Four pistons of a pipette hang by their heads in a moulded bar. This clip must press each head onto its seat with at least 0.6 N, twice the seal's drag, or stroke is lost when the motion reverses.

Measure from the front edge of the flange above the heads. The flange is 1.46 mm thick at that edge and runs back 8.5 mm to a wall, where its draft has thickened it to 1.64 mm. The heads are 5 mm across, 9 mm apart, centred 4.6 mm behind the edge, and their flat tops lie 0.8 mm under the flange. The pocket for the four is 34.6 mm long. On top of the flange a 7.2 mm round boss may stand at the middle of the group, also centred 4.6 mm back.

In front, the housing leaves 1.15 mm. The clip goes on by hand from the front and must come off again in service, without screws. Steam at 121 °C. 30,000 a year.

With only 0.8 mm over the heads, a thin strip spring is the natural answer: 0.1 mm stainless 301, stamped and formed.

A U, 32 mm long, slips over the flange's front edge. Its upper leg toes in by 4° to grip, and it stands 0.85 mm out in front. A notch in that leg clears the boss, so one clip fits all places. The inner radius is 0.75 mm, 7.5 thicknesses, which hard strip can take.

Below, four fingers 1.5 mm wide lie over the heads. Each is a shallow bow that rests on the flange at both ends and on the head with its middle. It is 1.1 mm high when free, so it flexes 0.3 mm.

Over a span of about 7 mm the rate is 48 × 193,000 × 0.000125 / 7³ = 3.4 N/mm, which gives about 1 N on each head. The bending stress is then about 700 MPa, which spring-hard strip bears.

The model, in CadQuery:

```python
"""Piston clip. A U whose back toes in on the pushbar's flange, with a bow sprung between that flange and each of four piston heads. The origin is the U's centre."""

import math

import cadquery as cq

PITCH = 9
CLIP_T, CLIP_L, CLIP_R, CLIP_ANGLE, CLIP_BACK, CLIP_ROOT = 0.1, 32, 0.75, 184, 3, 0.8
FINGERS, FINGER_W, FINGER_L, FINGER_ANGLE = 4, 1.5, 3.4, 16

r = CLIP_R + CLIP_T / 2


def polar(start, length, angle):
    a = math.radians(angle)
    return (start[0] + length * math.cos(a), start[1] + length * math.sin(a))


# Centreline of the strip, from the back's tip to the finger's tip: point, heading
curl = polar((0, 0), r, 270 - CLIP_ANGLE)
knee = polar((CLIP_ROOT, -2 * r), r, 90 - FINGER_ANGLE)
fall = polar(knee, FINGER_L, -FINGER_ANGLE)
belly = (fall[0] + 2 * r * math.sin(math.radians(FINGER_ANGLE)), fall[1])
path = [
    (polar(curl, CLIP_BACK, 180 - CLIP_ANGLE), -CLIP_ANGLE),
    (curl, -CLIP_ANGLE),
    ((0, -r), 0),
    ((CLIP_ROOT, -r), 0),
    (knee, -FINGER_ANGLE),
    (fall, -FINGER_ANGLE),
    (belly, FINGER_ANGLE),
    (polar(belly, FINGER_L, FINGER_ANGLE), FINGER_ANGLE),
]
outer = [polar(point, CLIP_T / 2, heading - 90) for point, heading in path]
inner = [polar(point, CLIP_T / 2, heading + 90) for point, heading in path]

clip = (
    cq.Workplane("YZ")
    .moveTo(*outer[0])
    .lineTo(*outer[1])
    .tangentArcPoint(outer[2], relative=False)
    .lineTo(*outer[3])
    .tangentArcPoint(outer[4], relative=False)
    .lineTo(*outer[5])
    .tangentArcPoint(outer[6], relative=False)
    .lineTo(*outer[7])
    .lineTo(*inner[7])
    .lineTo(*inner[6])
    .tangentArcPoint(inner[5], relative=False)
    .lineTo(*inner[4])
    .tangentArcPoint(inner[3], relative=False)
    .lineTo(*inner[2])
    .tangentArcPoint(inner[1], relative=False)
    .lineTo(*inner[0])
    .close()
    .extrude(CLIP_L / 2, both=True)
)

gaps = (
    cq.Workplane("XY", origin=(0, CLIP_ROOT - 0.4, -r))
    .rarray(PITCH, 1, FINGERS + 1, 1)
    .box(PITCH - FINGER_W, 9, 2.4, centered=(True, False, True))
)

# clears the pushbar's boss
notch = cq.Workplane("XY", origin=(0, 0.6, r)).box(PITCH, 8, 1, centered=(True, False, True))

result = clip.cut(gaps).cut(notch)
```
